This crank rocks a toy's head from side to side as it turns. Datum: the point where its upright axis meets the axis of its crank end, which leans 17° from it; heights in mm.

- Lower bearing: 1.56 bore, −32.1 to −30.1.
- Hub, pressed on from below: bore 1.96, from −29.9 to −22.7, with a flat 0.78 from centre up to −25.5, on the side 90° clockwise from the lean, seen from above.
- Above it a loose gear with a 2.1 bore, then a spring that presses it on the hub: a slip clutch.
- Washer: 2.1 bore, 4 outside, top at −15.9; the spring pushes it up with 2 N and the crank must hold it.
- Upper bearing: 2.56 bore, −7 to −4.8. The crank is put in from above.
- Ball on the crank end: 2.56 bore, 2.8 long, centred 9 from the datum, sliding up to 0.5 outward.
- A hand on the head can put 38 N sideways on the ball.
- 31 rpm, indoors; 50,000 a year.

The hand's push decides the material. At the mouth of the upper bearing, 38 N × 13.4 mm is 0.51 N m, or 330 MPa in 2.5 mm wire. Under the washer's shoulder 0.30 N m is left, but there the wire is only 2 mm thick, and the stress is about 375 MPa. Soft stainless wire would stay bent, so I use spring-hard 301.

The wire is cut, ground and bent once by 17°, on a 12 mm radius. The bend starts 1.8 mm below the datum, well clear of the bearing. The straight end reaches 11.3 mm, past the ball at its outermost.

Below −15.9 the wire is ground to 2 mm. That leaves the shoulder for the washer and lets gear and hub go on from below. A flat 0.8 mm from the centre sets the hub to the bend, and its upper end stops the hub. The foot is 1.5 mm thick. No section is thicker than the wire, so the shaft drops in from above. Both ends are chamfered.

The model, in FreeCAD:

```python
"""Neck shaft. Its origin is the bend; the crank end leans toward -x. Its stem is ground down, with a shoulder for the clutch's washer, a flat for the hub, and a foot."""

import math

import FreeCAD as App
import Part
from FreeCAD import Vector

PIVOT_Z = 37.5
GEAR_WIDE = 1.5


def polar(centre, radius, angle):
    return centre[0] + radius * math.cos(math.radians(angle)), centre[1] + radius * math.sin(math.radians(angle))


OUTPUT_Z = 14.8
HUB_Z = 7.6
STEM_FLAT = 0.8
FLAT_TOP_Z = 12
CLUTCH_FITTED = 5
WASHER_THICK = 0.3
WASHER_Z = OUTPUT_Z + GEAR_WIDE + CLUTCH_FITTED
SHAFT_D, SHAFT_BEND, SHAFT_BEND_R, SHAFT_CRANK = 2.5, 17, 12, 11.3  # spring-hard wire: at the crank's dead points the clutch can't spare it a hand's force
STEM_D, STEM_TOP_Z, SHAFT_FOOT_D, SHAFT_FOOT_Z = 2, WASHER_Z + WASHER_THICK, 1.5, 5.7


def flatted(d, flat, start, end):
    """A round peg with a flat on its +y side."""
    half = math.sqrt((d / 2) ** 2 - flat ** 2)
    left, right = Vector(-half, flat, start), Vector(half, flat, start)
    outline = Part.Wire([
        Part.Arc(left, Vector(0, -d / 2, start), right).toShape(),
        Part.LineSegment(right, left).toShape(),
    ])
    return Part.Face(outline).extrude(Vector(0, 0, end - start))


tangent = SHAFT_BEND_R * math.tan(math.radians(SHAFT_BEND / 2))
foot_z, hub_z, flat_z, shoulder_z = (z - PIVOT_Z for z in (SHAFT_FOOT_Z, HUB_Z, FLAT_TOP_Z, STEM_TOP_Z))

bend_start = Vector(0, 0, -tangent)
bend_x, bend_z = polar((-SHAFT_BEND_R, -tangent), SHAFT_BEND_R, SHAFT_BEND / 2)
bend_mid = Vector(bend_x, 0, bend_z)
bend_x, bend_z = polar((0, 0), tangent, 90 + SHAFT_BEND)
bend_end = Vector(bend_x, 0, bend_z)
crank_x, crank_z = polar((0, 0), SHAFT_CRANK, 90 + SHAFT_BEND)
path = Part.Wire([
    Part.LineSegment(Vector(0, 0, shoulder_z), bend_start).toShape(),
    Part.Arc(bend_start, bend_mid, bend_end).toShape(),
    Part.LineSegment(bend_end, Vector(crank_x, 0, crank_z)).toShape(),
])
profile = Part.Wire([Part.Circle(Vector(0, 0, shoulder_z), Vector(0, 0, 1), SHAFT_D / 2).toShape()])
shaft = path.makePipeShell([profile], True, False)

shaft = shaft.fuse(Part.makeCylinder(STEM_D / 2, shoulder_z - flat_z, Vector(0, 0, flat_z)))
shaft = shaft.fuse(flatted(STEM_D, STEM_FLAT, hub_z, flat_z))
shaft = shaft.fuse(Part.makeCylinder(SHAFT_FOOT_D / 2, hub_z - foot_z, Vector(0, 0, foot_z)))
ends = sorted((f for f in shaft.Faces if isinstance(f.Surface, Part.Plane)), key=lambda f: f.CenterOfMass.z)
shaft = shaft.makeChamfer(0.2, ends[0].Edges + ends[-1].Edges)

result = shaft
Part.show(result)
```
